This lid closes a one-litre camping pot and also drains the noodles: a litre in under a minute, with a finger holding the lid down.

It lies on a ring-shaped seat in the pot's mouth. The seat runs from radius 69.9 to 75.3 mm and rises 5° outward. There a collar begins, about 6 mm high and opening outward at 20°. The lid must drop in easily and still rest on the seat when pushed fully aside.

A knob with a 25 mm foot, 33 mm across the top and 15.5 mm high, goes on the centre over a 15 mm gasket, squeezed to 0.85 mm. An M4 screw holds it from below. Gasket, washer and screw head hang 5.2 mm under the lid and should stay above seat level, out of the water. The top of the knob may stand at most 39 mm above the seat, and fingers must get round it.

Steam, acid food and scouring are normal. 100,000 a year.

I draw the lid from 0.5 mm 304 stainless, which stands acid and scouring, and pierce it after drawing so that the holes stay round.

The edge is rolled under into a 2.2 mm bead, 148 mm across. That gives 1.6 mm of play in the collar, and 2.5 mm still overlaps the seat with the lid pushed aside.

Three arcs of nine 2.8 mm holes give 166 mm². With two thirds running under 20 mm of water, a litre takes about 24 s. The outermost holes end at radius 68.4 mm, inside the seat's opening.

The centre is a dish 75 mm across and over 6 mm deep, which lowers the knob and leaves 21 mm round it for fingers. Its floor is flat for 25 mm, to match the knob's foot, and lies 8.5 mm above the bead's underside, so the screw head stays nearly 3 mm above the seat. The crown's 400 mm radius and the dish stiffen the thin sheet.

CAD program (FreeCAD, mm):

```python
"""Lid."""

from math import acos, asin, atan2, cos, degrees, pi, radians, sin, sqrt, tan
import FreeCAD as App
import Part
from FreeCAD import Vector

LID_T = 0.5
LID_D = 148  # over the bead, kept small for 1.6 of play in the collar and 4 of overlap on the seat
BEAD_R = 1.1
BEAD_CURL = 315  # degrees; rolled under, so that the top drains and the cut edge is hidden
SKIRT_D = 145
SKIRT_FOOT_R = 1
SHOULDER_R = 4
CROWN_R = 400
CROWN_Z = 17  # top of the sphere that the dish is sunk into
CREST_R = 6
DISH_D = 75
DISH_FLOOR_D = 33
DISH_FLOOR_Z = 8.5
DISH_BLEND_R = 25
SCREW_HOLE_D = 4.5  # ISO 273 clearance for M4
HOLE_D = 2.8
HOLE_ARCS = (52, 59.5, 67)
HOLES_PER_ARC = 9
HOLE_SPAN = 63
LID_BEAD_X = LID_D / 2 - BEAD_R  # from the axis to the bead's centre
SKIRT_FLARE = degrees(acos((SKIRT_D / 2 + SKIRT_FOOT_R - LID_BEAD_X) / (SKIRT_FOOT_R + BEAD_R)))


def on_arc(centre, radius, heading):
    """The point where an arc runs in the heading; the radius is negative for a right turn."""
    return centre[0] + radius * sin(heading), centre[1] - radius * cos(heading)


def sheet_section(arcs, thickness):
    """Half the section of a round shell that has the line of arcs as its upper face."""
    upper = [
        [on_arc(centre, radius, heading) for heading in (start, (start + end) / 2, end)]
        for centre, radius, start, end in arcs
    ]
    lower = [
        [on_arc(centre, radius + thickness, heading) for heading in (end, (start + end) / 2, start)]
        for centre, radius, start, end in reversed(arcs)
    ]
    first = here = Vector(0, 0, DISH_FLOOR_Z)
    edges = []
    for points in upper + lower:
        start, middle, end = [Vector(x, 0, z) for x, z in points]
        if here.distanceToPoint(start) > 1e-6:  # a straight stretch between two arcs
            edges.append(Part.LineSegment(here, start).toShape())
            here = start
        edges.append(Part.Arc(here, middle, end).toShape())
        here = end
    last = Vector(0, 0, DISH_FLOOR_Z - thickness)
    edges.append(Part.LineSegment(here, last).toShape())
    edges.append(Part.LineSegment(last, first).toShape())
    return Part.Face(Part.Wire(edges))


def on_crown(radius):
    return radius, CROWN_Z - CROWN_R + sqrt(CROWN_R**2 - radius**2)


def lid_line(curl=BEAD_CURL):
    """The arcs of the lid's top, from the axis over dish, crown and skirt to the end of the bead.

    Each has its centre, its radius and its headings at start and end, in radians.
    """
    floor, crest = (DISH_FLOOR_D / 2, DISH_FLOOR_Z), on_crown(DISH_D / 2)
    slope = atan2(crest[1] - floor[1], crest[0] - floor[0])
    blend = floor[0] - DISH_BLEND_R * tan(slope / 2), DISH_FLOOR_Z + DISH_BLEND_R

    crown = 0, CROWN_Z - CROWN_R
    slope_distance = (floor[1] - crown[1]) * cos(slope) - floor[0] * sin(slope)  # from the crown's centre
    crown_start = slope - acos((slope_distance - CREST_R) / (CROWN_R - CREST_R))
    crown_end = -asin((SKIRT_D / 2 - SHOULDER_R) / (CROWN_R - SHOULDER_R))

    down = -pi / 2
    flared = down + radians(SKIRT_FLARE)
    foot = SKIRT_D / 2 + SKIRT_FOOT_R, BEAD_R + (SKIRT_FOOT_R + BEAD_R) * sin(radians(SKIRT_FLARE))
    return [
        (blend, DISH_BLEND_R, 0, slope),
        (on_arc(crown, CREST_R - CROWN_R, crown_start), -CREST_R, slope, crown_start),
        (crown, -CROWN_R, crown_start, crown_end),
        (on_arc(crown, SHOULDER_R - CROWN_R, crown_end), -SHOULDER_R, crown_end, down),
        (foot, SKIRT_FOOT_R, down, flared),
        ((LID_BEAD_X, BEAD_R), -BEAD_R, flared, flared - radians(curl)),
    ]


def hole_arc(radius):
    step = HOLE_SPAN / (HOLES_PER_ARC - 1)
    angles = [radians(-HOLE_SPAN / 2 + i * step) for i in range(HOLES_PER_ARC)]
    return [
        Part.makeCylinder(HOLE_D / 2, CROWN_Z, Vector(radius * cos(angle), radius * sin(angle), 0))
        for angle in angles
    ]


top = lid_line()

half = sheet_section(top, LID_T)
lid = half.revolve(Vector(0, 0, 0), Vector(0, 0, 1), 360)
lid = lid.cut(Part.makeCylinder(SCREW_HOLE_D / 2, CROWN_Z))
for radius in HOLE_ARCS:
    lid = lid.cut(hole_arc(radius))

result = lid
Part.show(result)
```
